An omnidirectional wheel, 127 mm across, has two rows of eleven small rollers on its rim, the second row half a pitch round from the first. This part is the roller's tread. It sits on a brass bush 6 mm across and 19.4 mm long, whose axis lies 54 mm from the wheel's axis, between nylon walls 20 mm apart; the wheel plate comes within 10.2 mm of the roller's axis. One roller at times carries the whole 220 N of a wheel while it spins at up to 1,440 rpm. The wheel should run round without bumps on smooth indoor floors. At 66 in a robot, that makes 19,800 a year.

To run round, the tread must follow the wheel's own circle, so its profile is an arc of 63.5 mm radius, 19 mm across at the middle and about 17.7 mm toward the ends. Half a pitch of the rim is a chord of 2 × 63.5 × sin 8.2° = 18.1 mm. A length of 18 mm lets one row take over almost exactly where the other ends, and leaves 1 mm to each nylon wall. The ends are rounded by 0.6 mm.

Natural rubber grips a smooth floor and bonds to brass as it cures, so the tread is moulded directly round the bush and cannot creep on it. At 19,800 a year the mould is well used. It parts at the crown, the largest diameter, so both halves draw without undercuts, and it seals on the bush's ends, which stand out 0.7 mm each side.

The model, in CadQuery:

```python
"""Roller."""

from math import sqrt
import cadquery as cq

WHEEL_D = 127
ROLLER_D = 19
ROLLER_L = 18
ROLLER_EDGE = 0.6
ROLLER_R = (WHEEL_D - ROLLER_D) / 2
BUSH_D = 6


def make_roller():
    """Crowned to the wheel's circle."""
    end = sqrt(WHEEL_D ** 2 - ROLLER_L ** 2) / 2 - ROLLER_R
    section = (
        cq.Sketch()
        .segment((end, -ROLLER_L / 2), (BUSH_D / 2, -ROLLER_L / 2))
        .segment((BUSH_D / 2, ROLLER_L / 2))
        .segment((end, ROLLER_L / 2))
        .arc((end, ROLLER_L / 2), (ROLLER_D / 2, 0), (end, -ROLLER_L / 2))
        .assemble()
        .vertices(">X")
        .fillet(ROLLER_EDGE)
        .reset()
    )
    return cq.Workplane("XZ").placeSketch(section).revolve(360, (0, 0, 0), (0, 1, 0))


result = make_roller()
```
